A drone's leg and a cross tube meet in a clamp that is split through both axes. Wanted is the half below the split, which holds the nuts. Datum: where the axes meet; z square to the split, in mm.

- Leg: 25 in diameter, along y, with a 6 hole through the datum, 2.7° off z toward +x or -x, depending on the corner.
- Cross tube: 20 in diameter, toward +x, turned 8.1° toward +y. It starts about 15 from the datum and has a 5 hole along z, 26 out.
- The upper half ends 0.1 above the split. It takes M3 x 16 screws at (-18, 19), (-18, -19), (19, -13.5) and (18, 18.5), heads seated 5.1 above the split.
- The cross tube pulls along the leg with 123 N, and 245 N at full thrust. Neither tube may slip or turn.
- 1,200 a year, outdoors, fitted with one tool.

Two half-round seats at an odd angle, with nut pockets and pegs, are one moulding in glass-filled nylon. Everything opens along z, with 1° of draft on the outside, but 0.6° on the screw bosses.

The seats have 2.8 mm walls. The parting face stops 0.1 mm below the split, so the screws pinch the tubes before the halves meet. A 3 mm flange ties the four screw bosses together.

Friction alone could creep, so a 4.6 mm peg stands 2 mm into each tube's hole. If this half's leg peg took the whole 245 N, its shear would be 245 / 16.6 = 15 MPa.

Each boss has a hexagonal pocket, 5.6 mm across flats and 2.5 mm deep, that keeps an M3 nut from turning, so one key does the job. The nuts seat 5.1 mm below the split, which lets the 16 mm screws reach through them.

The model, in OpenSCAD:

```openscad
// Leg tee saddle.

$fn = 96;
eps = 0.01;

CLEAR_3 = 3.4;
DRAFT = 1;
AXIS_Z = 560;
BEAM_H = 60;
LEG_D = 25;
RAKE = 18;
LEG_TOP = [152.5, 160, AXIS_Z - BEAM_H / 2];
SKID_X = 229;
BOOT_D = 42;
SPLAY = atan2(SKID_X - LEG_TOP[0], LEG_TOP[2] - BOOT_D / 2);
TIE_D = 20;
TEE_WALL = 2.8;
TEE_GAP = 0.1;
TEE_BOSS_D = 9;
TEE_BOSS_H = 5;
TEE_FLANGE = 3;
NUT_POCKET = [5.6, 2.5];  // across flats, depth
PEG_D = 4.6;
PEG_H = 2;
PEG_INSET = 10;

TEE_LENGTH = 56;
TEE_BRANCH = 36;
TEE_ANGLE = asin(cos(RAKE) * sin(SPLAY));
TEE_SCREWS = [[-18, 19], [-18, -19], [19, -13.5], [18, 18.5]];

TEE_SEAT = TEE_GAP + TEE_BOSS_H;
flats = NUT_POCKET[0];
pocket = NUT_POCKET[1];
boss = TEE_SEAT + pocket;

// A drafted boss or core pin that is d across at its tip "at", and grows toward its root along way * z.
module post(at, d, height, way = 1) {
    translate(at)
        rotate([way < 0 ? 180 : 0, 0, 0])
            cylinder(r1 = d / 2, r2 = d / 2 + height * tan(DRAFT * 0.6), h = height);
}

module along_leg(d, length) {
    rotate([90, 0, 0])
        cylinder(d = d, h = length, center = true);
}

module along_branch(d, length) {
    rotate([0, 90, TEE_ANGLE])
        cylinder(d = d, h = length);
}

// The lower half of the leg's sleeve, with drafted ends.
module leg_sleeve() {
    d = LEG_D + 2 * TEE_WALL;
    end = TEE_LENGTH / 2;
    low = end - d * tan(DRAFT);
    intersection() {
        along_leg(d, TEE_LENGTH + 2);
        rotate([90, 0, 90])
            linear_extrude(height = 2 * d, center = true)
                polygon([[-low, -d], [low, -d], [end, 0], [-end, 0]]);
    }
}

// The lower half of the branch's sleeve, with a drafted end.
module branch_sleeve() {
    d = TIE_D + 2 * TEE_WALL;
    intersection() {
        along_branch(d, TEE_BRANCH + 1);
        rotate([90, 0, TEE_ANGLE])
            linear_extrude(height = 2 * d, center = true)
                polygon([[-1, -d], [TEE_BRANCH - d * tan(DRAFT), -d], [TEE_BRANCH, 0], [-1, 0]]);
    }
}

module flange() {
    r = TEE_BOSS_D / 2 + 0.5;
    h = TEE_GAP + TEE_FLANGE;
    hull()
        for (p = TEE_SCREWS)
            translate([p[0], p[1], -h])
                cylinder(r1 = r - h * tan(DRAFT), r2 = r, h = h);
}

module nut_pocket() {
    h = pocket + eps;
    translate([0, 0, -boss - eps])
        cylinder(r1 = (flats / 2 + eps * tan(DRAFT)) / cos(30),
                 r2 = (flats / 2 - pocket * tan(DRAFT)) / cos(30), h = h, $fn = 6);
}

module tee_pins() {
    for (p = TEE_SCREWS)
        post([p[0], p[1], -TEE_SEAT - eps], CLEAR_3, TEE_SEAT + eps);
}

difference() {
    union() {
        leg_sleeve();
        branch_sleeve();
        flange();
        for (p = TEE_SCREWS)
            post([p[0], p[1], -boss], TEE_BOSS_D, boss);
    }

    // parting
    translate([-100, -100, -TEE_GAP])
        cube([200, 200, 10]);

    along_leg(LEG_D, TEE_LENGTH + 2);
    along_branch(TIE_D, TEE_BRANCH + 1);

    for (p = TEE_SCREWS)
        translate([p[0], p[1], 0])
            nut_pocket();
    tee_pins();
}

// pegs
for (peg = [[0, LEG_D], [TEE_BRANCH - PEG_INSET, TIE_D]])
    post([peg[0] * cos(TEE_ANGLE), peg[0] * sin(TEE_ANGLE), -(peg[1] / 2 - PEG_H)], PEG_D, PEG_H + 1, -1);
```
